The battery box of a machine skate rides on two swivel casters, one under each front corner. This part forms the recess above a caster and ties it to the box.
- The box floor is 3 mm mild steel with its underside 33 mm above the ground. A square of 78 × 78 mm is cut out of each front corner.
- Over the cut-out, the box's front wall and side panel, both 3 mm thick, end 33 mm above the floor's underside. They stand on this part and are welded to it: the front wall flush with its front edge, the panel's outside 11 mm in from its side edge.
- The caster mounts by an M10 stem with a nut on top. Its mounting face must be 63 mm above the ground, and its axis 51 mm from both cut edges.
- The caster swivels all round and sweeps a radius of 42 mm.
- The recess must be closed towards the inside of the box, where the electrics are, but for gaps of up to 10 mm at its corner.
- Load: 400 N at the wheel's contact with the ground, upwards and 24 degrees to the rear, with 20 mm of trail.
- Left and right are both needed; 600 a year in all.

A shelf for the caster and two walls down to the floor close the recess. All three come from one 3 mm sheet of S235, cut by laser and folded twice. It matches the floor's thickness, which suits the welds.

The shelf's top lies 33 mm above the floor's underside, so its lower face is at the 63 mm that the caster needs. The walls' inner faces stand 48 mm from the stem's axis, 6 mm clear of the sweep. Where the two bends would meet, the corner is left open, so that the sheet folds freely.

The part is symmetric about its diagonal, so one shape fits both corners. The load puts about 17.5 N·m into the shelf. Half of that on each side of the 11 mm stem hole gives some 95 MPa, well below the yield of 235 MPa.

CAD program (FreeCAD, mm):

```python
"""Caster well. The shelf and two walls of a front corner. Its origin is the inner upper corner; it is symmetric, and serves on both sides."""

import math

import FreeCAD as App
import Part
from FreeCAD import Vector

TRAY, TRAY_R = 3, 3
TRAY_BOTTOM = 33
WELL, SHELF_TOP = 78, 66
CASTER_INSET = 51
CLEAR = {3: 3.4, 4: 4.5, 5: 5.5, 6: 6.6, 8: 9, 10: 11, 12: 13.5}

bend, depth = TRAY + TRAY_R, SHELF_TOP - TRAY_BOTTOM


def point(x, z):
    """A point of the wall's section."""
    return Vector(x, bend + 1, z)


def arc_middle(radius):
    """The middle of an arc of the bend."""
    return point(bend - radius * math.sqrt(0.5), -bend + radius * math.sqrt(0.5))


# The section of a folded sheet.
section = Part.Wire([
    Part.LineSegment(point(bend + 1, 0), point(bend, 0)).toShape(),
    Part.Arc(point(bend, 0), arc_middle(bend), point(0, -bend)).toShape(),
    Part.LineSegment(point(0, -bend), point(0, -depth)).toShape(),
    Part.LineSegment(point(0, -depth), point(TRAY, -depth)).toShape(),
    Part.LineSegment(point(TRAY, -depth), point(TRAY, -bend)).toShape(),
    Part.Arc(point(TRAY, -bend), arc_middle(TRAY_R), point(bend, -TRAY)).toShape(),
    Part.LineSegment(point(bend, -TRAY), point(bend + 1, -TRAY)).toShape(),
    Part.LineSegment(point(bend + 1, -TRAY), point(bend + 1, 0)).toShape(),
])
wall = Part.Face(section).extrude(Vector(0, WELL - bend - 1, 0))
other_wall = wall.mirror(Vector(0, 0, 0), Vector(1, -1, 0))

well = Part.makeBox(WELL - bend, WELL - bend, TRAY, Vector(bend, bend, -TRAY))
well = well.fuse([wall, other_wall]).removeSplitter()
well = well.cut(Part.makeCylinder(CLEAR[10] / 2, TRAY + 2, Vector(CASTER_INSET, CASTER_INSET, -TRAY - 1)))

result = well
Part.show(result)
```
